Design the adjustable stop that sets how straight a prosthetic knee stands. It runs in an M12 × 1 thread in aluminium. Measured from the rear pivot, the thread begins 11 mm ahead, and the stop's working face stands at 9.3 mm, facing the pivot side. A fitter must be able to move it 1.75 mm further out, through a 7 mm hole behind it. A brass slug from the side locks the thread 16.5 mm ahead of the pivot.

A polyurethane plug, 7.5 mm across and 8.5 mm long, must sit in the working end, 1.1 mm proud, with room to bulge. It takes the swing; then a hardened steel anvil closes onto the face with 2.1 kN, touching about two thirds of it at the first setting. Further out, the face tilts by up to 12° and meets only the anvil's crown, of 15 mm radius, along a line 2.4 to 3.8 mm from the screw's axis, on the pivot's side. The axis passes 11.5 mm from the pivot, so on this shorter arm the force rises to between 2.65 and 3.1 kN. Expect sweat. We need 400 a year.

Both tasks, cushion first and hard stop after, fit in one hollow screw. It is turned from stainless 420 and hardened to 45 HRC, because the rim meets a hard anvil at each step.

The screw is 12 mm long, so 10.3 mm of it lies in the thread at first and 8.5 mm at the end of adjustment. The plug's seat is 7.3 mm across and 7.4 mm deep. Its outer 5.5 mm is opened to 8.5 mm, which gives 69 mm³ of room for the 49 mm³ that is pressed in; the last 1.9 mm grips the plug.

This leaves a rim from 8.5 to 10.7 mm. Two thirds of it is about 22 mm², so 2.1 kN makes 95 MPa at the first setting. Further out, the line on the crown crosses only 2.5 to 3.7 mm of rim, and it lies nearer the pivot: the 24 N m that 2.1 kN makes on an arm of 11.5 mm takes 2.65 kN at 9.1 mm, where the line is shortest, and 3.1 kN at 7.7 mm. That is up to 1060 N per mm on a 15 mm radius, for which Hertz's formula gives about 1600 MPa. Steel of 45 HRC yields at about 1200 MPa, and under a line contact only from 1.67 times that, 2000 MPa, so the rim doesn't yield. It may still pit over millions of steps, since handbooks allow such steel only about 1100 MPa in lasting rolling contact. That is open until a cyclic test of the knee, with the screw just past its first setting, where the line is shortest. The other end has a 4 mm hex socket, 2.6 mm deep, whose key passes the 7 mm hole.

CAD program (FreeCAD, mm):

```python
"""Stop screw. Its axis is z, which points away from the pivot: the socket's end is at z = 0, the working face at z = -12."""

import FreeCAD as App
import Part
from FreeCAD import Vector
from math import cos, radians, sin

BUFFER_GRIP = 0.2  # a buffer's seat is so much smaller
ADJUSTER_D = 12
ADJUSTER_LENGTH = 12
ADJUSTER_EDGE = 0.65
ADJUSTER_KEY = 4
ADJUSTER_KEY_DEPTH = 2.6
BUMPER_D, BUMPER_H, BUMPER_ROOM_D, BUMPER_ROOM_H = 7.5, 8.5, 8.5, 5.5  # the buffer in the stop screw, and its room to bulge
BUMPER_PROUD = 1.1  # its travel; 55 Shore D, 0.8 kN a mm


Z = Vector(0, 0, 1)


def bore(mouth, inward, d, depth):
    """The tool for a flat-bottomed hole from its mouth inward."""
    return Part.makeCylinder(d / 2, depth, mouth, inward)


def key_socket(top, across, depth):
    r = across / 2 / cos(radians(30))
    corners = [Vector(r * cos(radians(60 * i)), r * sin(radians(60 * i)), top) for i in range(6)]
    hexagon = Part.Face(Part.makePolygon(corners + corners[:1]))
    return hexagon.extrude(Z * -depth)


KEY_PLAY, CHIP_ROOM = 0.02, 0.6  # of a broached key socket


def make_stop_screw():
    foot = Z * -ADJUSTER_LENGTH
    screw = Part.makeCylinder(ADJUSTER_D / 2, ADJUSTER_LENGTH, foot)
    rims = [e for e in screw.Edges if isinstance(e.Curve, Part.Circle)]
    screw = screw.makeChamfer(ADJUSTER_EDGE, rims)

    screw = screw.cut(bore(foot, Z, BUMPER_ROOM_D, BUMPER_ROOM_H))
    screw = screw.cut(bore(foot, Z, BUMPER_D - BUFFER_GRIP, BUMPER_H - BUMPER_PROUD))
    screw = screw.cut(bore(Vector(0, 0, 0), Z * -1, ADJUSTER_KEY, ADJUSTER_KEY_DEPTH + CHIP_ROOM))
    screw = screw.cut(key_socket(0, ADJUSTER_KEY + KEY_PLAY, ADJUSTER_KEY_DEPTH))
    return screw.removeSplitter()


result = make_stop_screw()
Part.show(result)
```
